Each underwater lamp on our dredging robot has a painted aluminium body with a cable gland in the middle of its back. We want a facing round that gland that stays bright where spanners would scratch the paint.

The lamp's back is a flat face of 80 mm diameter. Taking the gland as centre, it has six M4 threads, 10 mm deep, on a 48 mm circle. The gland is 15 mm across flats and stands 20 mm high, and it must come out without removing the facing. M4 x 12 screws are in stock. The piece seals nothing and carries no load beyond knocks. It lives in dirty water and in the open. Make 120 a year.

Since it neither seals nor carries load, a flat ring is enough. Stainless 304 stays bright without paint, and the laser cuts outline and holes in one go.

The 30 mm centre hole leaves over 6 mm round the gland's corners, room for a thin socket. The outside is 64 mm, which keeps nearly 6 mm of metal beyond the screw holes and stays well inside the lamp's 80 mm face. The six holes are 4.5 mm, the normal clearance for M4.

At 4 mm thick it leaves 8 mm of an M4 x 12 screw in the thread, two diameters in aluminium, without touching the bottom. It also stays flat under the six heads. The ring is the same from both sides.

The part in FreeCAD (millimetres):

```python
"""Lamp back plate."""

import math
import FreeCAD as App
import Part
from FreeCAD import Vector

CLEAR = {3: 3.4, 4: 4.5, 5: 5.5, 6: 6.6, 8: 9, 10: 11, 12: 13.5, 16: 17.5, 20: 22}  # ISO 273 medium
BACK_PLATE_D, BACK_PLATE_HOLE, BACK_PLATE_T, BACK_PLATE_PCD = 64, 30, 4, 48


def polar(r, degrees, centre=(0, 0)):
    return centre[0] + r * math.cos(math.radians(degrees)), centre[1] + r * math.sin(math.radians(degrees))


def ring(d, count, start=0.0, z=0.0):
    """Places on a bolt circle."""
    return [Vector(*polar(d / 2, start + 360 * k / count), z) for k in range(count)]


def bore(shape, places, d, depth):
    """Plain holes down from the places, in the given shape."""
    return shape.cut([Part.makeCylinder(d / 2, depth, p, Vector(0, 0, -1)) for p in places])


plate = Part.makeCylinder(BACK_PLATE_D / 2, BACK_PLATE_T)
plate = bore(plate, [Vector(0, 0, BACK_PLATE_T)], BACK_PLATE_HOLE, BACK_PLATE_T)
plate = bore(plate, ring(BACK_PLATE_PCD, 6, 0, BACK_PLATE_T), CLEAR[4], BACK_PLATE_T)

result = plate
Part.show(result)
```
